A camera head of about 6 kg turns endlessly on an upright hollow shaft, one to a robot, 30 a year. Heights are from the lower face of the lower bearing. Two 6005 bearings, 25 mm bore, lie at 0–12 and 46–58 mm. A gear with 30 mm bore sits at 62–74 and is held by four M4 screws from below, on a 42 mm circle. The head's 56 mm socket covers 106–140, with one radial M8 screw at 131. A slip ring's rotor ends just below the lower bearing in a rubber bush for a 14 mm bore. Its leads rise through the shaft to a plug, 14 × 7 × 20 mm, which needs 90 mm of spare lead coiled beneath it. A person may push the head sideways with 200 N at 275 mm. The drive gives up to 10 N·m. The place is dry.

The top of the shaft has to be a spigot for the head's socket and a pocket for the plug at once. A 56 mm head, 66 mm long, takes a pocket of 30 mm bore and 60 mm depth and still has a 13 mm wall, enough for the M8 thread. Below the pocket a 14 mm bore runs through for the leads and the rotor's bush.

Under the head the diameters only step down, to 30 mm for the gear, 25 mm for the bearings and M24 × 1.5 for a nut, so everything slides on from below. The gear is screwed up against the head's underside.

The side push bends the shaft at the upper bearing with 200 × 0.223 = 44.6 N·m. The 25 / 14 mm section has 1,383 mm³, so 32 MPa. C45 is chosen for its threads and bearing seats more than for strength. The piece is turned from bar, drilled through and tapped in a jig.

The part in CadQuery (millimetres):

```python
"""Pan shaft. Z = 0 is its lower end, 16 mm below the lower face of the lower bearing. Heights above 1000 are the robot's, where that face lies at 1103."""

import cadquery as cq

B6005 = (25, 47, 12, 32)
THICK_PLATE = 8
MAST_TOP = 1147
PAN_GEAR_Z = (1165, 1177)
PAN_PLATE_Z = MAST_TOP + THICK_PLATE
PAN_FLANGE = (96, 6)
PAN_HOUSING_Z = 1103
PAN_SHAFT_Z, PAN_SHAFT_BORE, PAN_SHAFT_HEAD, PAN_GEAR_SEAT, GEAR_PCD = (1087, 1243), 14, 56, 30, 42
PLUG_ROOM = (30, 60, 25)
NECK_SCREW_Z = 1234
PITCH = {3: 0.5, 4: 0.7, 5: 0.8, 6: 1, 8: 1.25, 10: 1.5, 16: 2}


def tap(points, d, depth):
    """Blind threads, with the tap drill three pitches deeper."""
    thread = points.circle(d / 2).extrude(depth)
    drill = points.circle(round(d - PITCH[d], 1) / 2).extrude(depth + 3 * PITCH[d])
    return thread.union(drill)


def turned(profile):
    """A round piece about Z from its half section of (diameter, z)."""
    return cq.Workplane("XZ").polyline([(d / 2, z) for d, z in profile]).close().revolve(360, (0, 0), (0, 1))


PAN_SHAFT_LENGTH, PAN_THREAD = PAN_SHAFT_Z[1] - PAN_SHAFT_Z[0], (24, 1.5, 16)
PAN_STEPS = [z - PAN_SHAFT_Z[0] for z in (PAN_HOUSING_Z + 3, PAN_PLATE_Z + PAN_FLANGE[1], PAN_GEAR_Z[1])]
PAN_SHAFT_OUTSIDE = [(22, 0), (PAN_THREAD[0], 1), (PAN_THREAD[0], PAN_STEPS[0]), (B6005[0], PAN_STEPS[0] + 1), (B6005[0], PAN_STEPS[1]), (PAN_GEAR_SEAT - 0.03, PAN_STEPS[1]),
                     (PAN_GEAR_SEAT - 0.03, PAN_STEPS[2]), (PAN_SHAFT_HEAD - 0.05, PAN_STEPS[2]), (PAN_SHAFT_HEAD - 0.05, PAN_SHAFT_LENGTH - 0.5), (PAN_SHAFT_HEAD - 1.05, PAN_SHAFT_LENGTH)]
PAN_SHAFT_ROOM = [(PLUG_ROOM[0], PAN_SHAFT_LENGTH), (PLUG_ROOM[0], PAN_SHAFT_LENGTH - PLUG_ROOM[1]), (PLUG_ROOM[2], PAN_SHAFT_LENGTH - PLUG_ROOM[1]), (PAN_SHAFT_BORE, PAN_SHAFT_LENGTH - PLUG_ROOM[1] - 3.3)]

neck_screw = cq.Workplane("XZ", origin=(0, 0, NECK_SCREW_Z - PAN_SHAFT_Z[0])).circle(8 / 2).extrude(-PAN_SHAFT_HEAD / 2)
gear_screws = tap(cq.Workplane("XY", origin=(0, 0, PAN_STEPS[2])).polarArray(GEAR_PCD / 2, 0, 360, 4), 4, 10)

shaft = turned([(PAN_SHAFT_BORE, 0), *PAN_SHAFT_OUTSIDE, *PAN_SHAFT_ROOM]).cut(neck_screw).cut(gear_screws)

result = shaft
```
